Each end of a crawler's two drive screws hangs from the chassis on one of these, 400 a year in all. With u measured from the screw's axis towards the chassis and z outward from the drum's end face, the axle's carrier has a slot 26.1 mm wide with its floor at z 13 and its rim at z 22, and clamps from behind with M4 screws at u 23.5 and 34.5, 7 mm either side of the middle; the axle's nut, 24 mm across flats, sits on the same floor at the screw's axis; the chassis rail ends in a tongue 22 wide and 7.5 thick with its outer face at u 107 and its tip at z -17, and M4 screws through it at z -29 and -51, 6 mm either side; inward of z -59.1 the rail widens to 26 mm. The blades sweep a radius of 87 mm, the axle can push along z with 310 N and twist with 10 N m, and a customer's frame needs one M4 fixing on the outer face at u 65; all this is under water.

The part has to turn a corner between a face across the screw's axis and a rail along it. I mill it from 6061 as one bent shape, 26 mm wide, so the corner has no joint.

The leg is 9 mm thick and flush with the carrier's rim. A 40° slope leads to the rail end, whose underside lies at u 93.5 and clears the 87 mm sweep by 6.5 mm. Large radii ease both knees.

The rail's tongue is let into a pocket, which locates it and leaves a 6 mm floor with thin side lips for the M4 threads. This is the weak section: 310 N at 98 mm on about 167 mm³ gives 182 MPa, two thirds of yield.

At u 65 a cross slot, 13 wide and 3 deep, locates the customer's frame round its M4 thread. In the 6 mm left there, 310 N at 65 mm gives 153 MPa on 132 mm³, and the 10 N m twist adds about 15 MPa.

The model, in build123d:

```python
"""Arm."""

from functools import cache
from math import radians, tan
from typing import NamedTuple
from build123d import *

LEG_Z, LEG_T, LEG_FOOT = 13, 9, 18
LEG_FACE = LEG_Z + LEG_T
ARM_W, ARM_TOP, ARM_UNDER, ARM_END_Z, ARM_KNEE_Z, ARM_SLOPE = 26, 107, 93.5, -59, -12, 40
SONAR_SEAT, SONAR_SEAT_W, SONAR_SEAT_DEPTH = 65, 13, 3
TONGUE_W = 22
TONGUE_T = 7.5
TONGUE_END_Z = -17
LAP_SCREWS = [(w, z) for w in (-6, 6) for z in (-51, -29)]
LEG_SCREWS = [(u, w) for u in (23.5, 34.5) for w in (-7, 7)]
EDGE_BREAK = 0.6
PITCH = {2: 0.4, 2.5: 0.45, 3: 0.5, 4: 0.7, 5: 0.8, 6: 1}


def level(z):
    """A face that looks up."""
    return Plane.XY.offset(z)


def spots(face, points, depth=0, back=False):
    """Places on a face, so far under it, with z out of the face, or into it if they are reached from the back."""
    return [Plane(face.from_local_coords((x, y, -depth)), face.x_dir, -face.z_dir if back else face.z_dir) for x, y in points]


def sideways(side, x, points):
    """Places (y, z) on a face that looks to that side."""
    return [Plane((side * x, y, z), (0, 1, 0), (side, 0, 0)) for y, z in points]


class Drilling(NamedTuple):
    """A drilled hole; it goes in along -z of its place."""
    place: Plane
    d: float
    depth: float
    sink: float = 0
    thread: float = 0
    pitch: float = 0
    thread_depth: float = 0
    reamed: bool = False


def tapped(places, size, length, pitch=None):
    """Threaded two pitches past that length, and drilled two more."""
    pitch = pitch or PITCH[size]
    return [Drilling(p, size - pitch, length + 4 * pitch, 0, size, pitch, length + 2 * pitch) for p in places]


def half_section(*corners):
    """The half section of a round piece from corners (r, z), or (r, z, chamfer)."""
    with BuildSketch(Plane.XZ) as section:
        Polygon(*(c[:2] for c in corners), align=None)
        for r, z, size in (c for c in corners if len(c) == 3):
            chamfer(section.vertices().sort_by_distance((r, z, 0))[0], size)
    return section.sketch


@cache
def hole_shape(d, depth, sink, thread, pitch, thread_depth, reamed):
    bore = thread or d
    mouth = [(sink / 2, 0), (bore / 2, (bore - sink) / 2)] if sink else [(bore / 2, 0)]
    if thread:
        mouth += [(thread / 2, -thread_depth), (d / 2, -thread_depth)]
    with BuildPart() as hole:
        revolve(half_section((0, 0.2), (mouth[0][0], 0.2), *mouth, (d / 2, -depth), (0, -depth - 0.3 * d)), Axis.Z)
    return hole.part


def drill(holes):
    add([hole_shape(*h[1:]).moved(h.place.location) for h in holes], mode=Mode.SUBTRACT)


LEG_HOLES = (tapped(spots(level(LEG_FACE), LEG_SCREWS), 4, LEG_T)
             + tapped(spots(level(LEG_FACE - SONAR_SEAT_DEPTH), [(SONAR_SEAT, 0)]), 4, LEG_T - SONAR_SEAT_DEPTH))
LAP_HOLES = tapped(sideways(1, ARM_TOP - TONGUE_T, LAP_SCREWS), 4, ARM_TOP - TONGUE_T - ARM_UNDER)


def arm_side():
    slope = tan(radians(ARM_SLOPE))
    outer = [(ARM_TOP, ARM_KNEE_Z), (ARM_TOP - slope * (LEG_FACE - ARM_KNEE_Z), LEG_FACE)]
    inner = [(ARM_UNDER - slope * (LEG_Z - ARM_KNEE_Z - 1), LEG_Z), (ARM_UNDER, ARM_KNEE_Z + 1)]
    with BuildSketch(Plane.XZ.offset(ARM_W / 2)) as side:
        Polygon((LEG_FOOT, LEG_Z), *inner, (ARM_UNDER, ARM_END_Z), (ARM_TOP, ARM_END_Z), *outer, (LEG_FOOT, LEG_FACE), align=None)
        for knees, radius in ((outer, 10), (inner, 6.5)):
            fillet([side.vertices().sort_by_distance((*k, 0))[0] for k in knees], radius)
    return side.sketch


def tongue_pocket():
    with BuildSketch(Plane.YZ.offset(ARM_TOP - TONGUE_T)) as pocket:
        with Locations((0, (TONGUE_END_Z + ARM_END_Z) / 2 - 3)):
            RectangleRounded(TONGUE_W + 0.1, TONGUE_END_Z - ARM_END_Z + 6.6, 4.5)
    return pocket.sketch


def sonar_seat():
    with BuildSketch(level(LEG_FACE - SONAR_SEAT_DEPTH)) as seat:
        with Locations((SONAR_SEAT, 0)):
            SlotCenterToCenter(ARM_W + 2, SONAR_SEAT_W, rotation=90)
    return seat.sketch


with BuildPart() as arm:
    extrude(arm_side(), ARM_W, dir=(0, 1, 0))
    chamfer(arm.faces().filter_by(Axis.Y).edges(), EDGE_BREAK)
    extrude(tongue_pocket(), TONGUE_T, mode=Mode.SUBTRACT)
    extrude(sonar_seat(), SONAR_SEAT_DEPTH, dir=(0, 0, 1), mode=Mode.SUBTRACT)
    drill(LEG_HOLES + LAP_HOLES)

result = arm.part
```
